A robot's touch screen sits in a plastic bezel that is pushed into a steel panel from outside. We need the piece that holds it from behind, two per robot and 300 a year.

The datum is the panel's inner face. The cut-out in the panel is 238.6 mm wide and 154.6 mm high. The bezel's rim comes through it and ends 9.1 mm behind the datum, once the foam gasket under the bezel's outer lip is squeezed as it should be. The rim's rear has four M3 threads, 8 mm deep, 228 mm apart across and 100 mm apart in height. The screen's own rear is flush with the rim's, and its plugs go in at mid-height.

The gasket must not be crushed further, however hard the screws are tightened. Somebody may pull at the bezel with 50 N. The space behind is dry, with room for at least 30 mm.

Tightening must end on metal, not on foam. Each clamp is a strip across the bezel's rear with both ends bent forward. The ends reach 9.1 mm past the strip's inner face, exactly the rim's depth behind the panel. When they touch the panel, the strip lies on the rim, and the gasket has its set squeeze.

Over the ends the clamp is 246 mm long. They bear on the panel just outside the 238.6 mm cut-out. Two 3.4 mm holes, 228 mm apart, meet the bezel's threads, so one clamp serves the upper pair and one the lower.

The load is small. Of 50 N each end takes 12.5 N, about 8 mm from its screw. A strip 24 mm wide and 1.5 mm thick sees about 13 MPa at its hole.

It is laser cut from DC01, bent twice and zinc plated, which is enough in a dry place.

The part in build123d (millimetres):

```python
"""Screen clamp. The origin lies under the bezel's outer lip, x runs across the bezel, and z points out through the panel, whose inner face is at z = -2.9."""

from build123d import *

SKIN = 1.5  # sheet of clamp and panel; every bend has an inner radius of one thickness
HEAVY = 3  # holes are cut twice this far to each side, which is well through the sheet
CLEAR = {2: 2.4, 3: 3.4, 4: 4.5, 5: 5.5, 6: 6.6, 8: 9}  # clearance holes, ISO 273
BEZEL_RIM = (238, 154, 12)
BEZEL_LIFT = 1.4
CLAMP_W = 24
CLAMP_HALF = 123
CLAMP_BOLTS = (228, 100)
Z = Vector(0, 0, 1)


def shifted(points, by, closed=False):
    """A polyline moved to its left, with mitred corners."""
    points = [Vector(p) for p in points]
    lefts = [Z.cross((b - a).normalized()) for a, b in zip(points, points[1:] + points[:closed])]
    pairs = zip(lefts[-1:] + lefts, lefts) if closed else zip(lefts[:1] + lefts, lefts + lefts[-1:])
    return [tuple(p + (a + b) * by / (1 + a.dot(b)))[:2] for p, (a, b) in zip(points, pairs)]


def section(points, t, plane=Plane.XY):
    """The section of a bent sheet that lies to the left of a polyline."""
    ways = [Vector(b) - Vector(a) for a, b in zip(points, points[1:])]
    left = [a.cross(b).Z > 0 for a, b in zip(ways, ways[1:])]
    with BuildSketch(plane) as sketch:
        with BuildLine():
            FilletPolyline(points, radius=[2 * t if turn else t for turn in left])
            FilletPolyline(far := shifted(points, t), radius=[t if turn else 2 * t for turn in left])
            Line(points[0], far[0])
            Line(points[-1], far[-1])
        make_face()
    return sketch.sketch


def holes(plane, points, d, depth=None):
    """Holes through the sheet at the plane, or of this depth under it."""
    with BuildSketch(plane) as sketch:
        with Locations(*points):
            Circle(d / 2)
    extrude(sketch.sketch, amount=depth or 2 * HEAVY, dir=-plane.z_dir, both=not depth, mode=Mode.SUBTRACT)


deep, tip = BEZEL_RIM[2] + SKIN, -SKIN - BEZEL_LIFT
with BuildPart() as clamp:
    extrude(section([(-CLAMP_HALF, tip), (-CLAMP_HALF, -deep), (CLAMP_HALF, -deep), (CLAMP_HALF, tip)], SKIN, Plane.XZ), amount=CLAMP_W / 2, both=True)
    holes(Plane.XY.offset(-deep), [(s * CLAMP_BOLTS[0] / 2, 0) for s in (-1, 1)], CLEAR[3])

result = clamp.part
```
